On each side of a driverless carrier, a rocker joins a drive wheel in front to a castor behind. This part is the rocker's backbone. The datum is its pivot axis.

- A steel hub, 45 mm in diameter, sits on the pivot.
- In front, a removable 15 mm drive plate bolts to the outer face. Its joint is centred 90 mm ahead at pivot height: four clearance holes for M10 x 30 screws on 50 x 34 mm, and seats for two 8 mm dowels, 72 mm apart.
- Behind, a steel castor pad reaches inward. Its tab is 28 mm wide and 15 mm thick, centred 106 mm back, with its top 22 mm above the pivot.
- The castor pushes up with at most 2.4 kN. Its wheel can swivel in to 97.5 mm inboard of this part's mid-plane.
- A rubber buffer, 108 mm back, has its face 37.2 mm above the pivot and must stop the rocker at 2.5 degrees.
- A scanner leaves 140 mm of room behind the pivot.
- 400 a year, two per vehicle.

Everything meets this part in one upright plane, so it is a flat plate: S235, cut by laser, then tapped and reamed. It is symmetrical through its thickness, and one piece serves both sides.

Twist sets the thickness. The castor stands inboard, which gives 2.4 kN x 97.5 mm = 234 N m. Just ahead of the pad's tab the plate is 51 mm deep, and at 15 mm thick it sees about 74 MPa in shear. A 10 mm plate would see about 157 MPa, past its yield in shear. The 15 mm also gives the M10 screws full thread.

The top edge runs 32 mm above the pivot, where it meets the buffer at 2.5 degrees. The belly lies 32 mm below, so 9.3 mm of steel is left above and below the hub's hole. Behind the hub the lower edge rises, as the bending falls off.

The pad's tab enters a slot and bears on its upper edge, so the castor's push goes into the plate and not only into the weld. The plate ends 135 mm behind the pivot, short of the scanner.

CAD program (CadQuery, mm):

```python
"""Rocker arm. x runs toward the vehicle's rear, y up. The origin is on the floor under the drive wheel's axle; the pivot axis is at (220, 90)."""

import cadquery as cq

PLAY = 0.4  # of a tab in its slot
CASTOR_H = 97
PIVOT_Y = 220
PIVOT_Z = 90
ARM_T = 15
ARM_END, ARM_LOW, ARM_TOP, ARM_BELLY = 355, 80, 122, 32  # the castor end, and its lower and upper edges; the belly's depth under the pivot
SPLICE_Y, SPLICE_L, SPLICE_SCREWS, SPLICE_DOWELS = 130, 100, (50, 34), 72  # where a drive plate is screwed onto its rocker arm
SPLICE_DOWEL = (8, 24)
DOWEL_PRESS = 0.02
HUB_D = 45
PAD_T = 15
PAD_TAB = 28
PAD_ROOT = 58
PAD_TAB_Y = ARM_END - PAD_ROOT / 2
SIDES, ENDS = (1, -1), (-1, 1)  # left, right; front, rear


def grid(across, along, x=0, y=0):
    """The four corners of a pattern of holes."""
    return [(x + i * across / 2, y + j * along / 2) for j in (-1, 1) for i in SIDES]


SPLICE_FIXINGS = grid(*SPLICE_SCREWS, SPLICE_Y, PIVOT_Z)
SPLICE_PINS = [(SPLICE_Y + e * SPLICE_DOWELS / 2, PIVOT_Z) for e in ENDS]


def arm_openings(pivot, end):
    """For the hub and for the castor pad, which bears on its slot's top."""
    return (
        cq.Workplane("XY")
        .moveTo(*pivot)
        .circle((HUB_D + PLAY) / 2)
        .moveTo(end * PAD_TAB_Y, CASTOR_H + (PAD_T - PLAY) / 2)
        .rect(PAD_TAB + PLAY, PAD_T + PLAY)
        .extrude(ARM_T)
    )


start, belly = SPLICE_Y - SPLICE_L / 2, PIVOT_Z - ARM_BELLY
arm = (
    cq.Workplane("XY")
    .polyline([(start, belly), (PIVOT_Y + ARM_BELLY, belly), (ARM_END, ARM_LOW), (ARM_END, ARM_TOP), (start, ARM_TOP)])
    .close()
    .extrude(ARM_T)
    .edges("|Z")
    .fillet(8)
    .cut(arm_openings((PIVOT_Y, PIVOT_Z), 1))
    .pushPoints(SPLICE_FIXINGS)
    .circle(10 / 2)
    .cutBlind(ARM_T)
    .pushPoints(SPLICE_PINS)
    .circle((SPLICE_DOWEL[0] - DOWEL_PRESS) / 2)
    .cutBlind(ARM_T)
)

result = arm
```
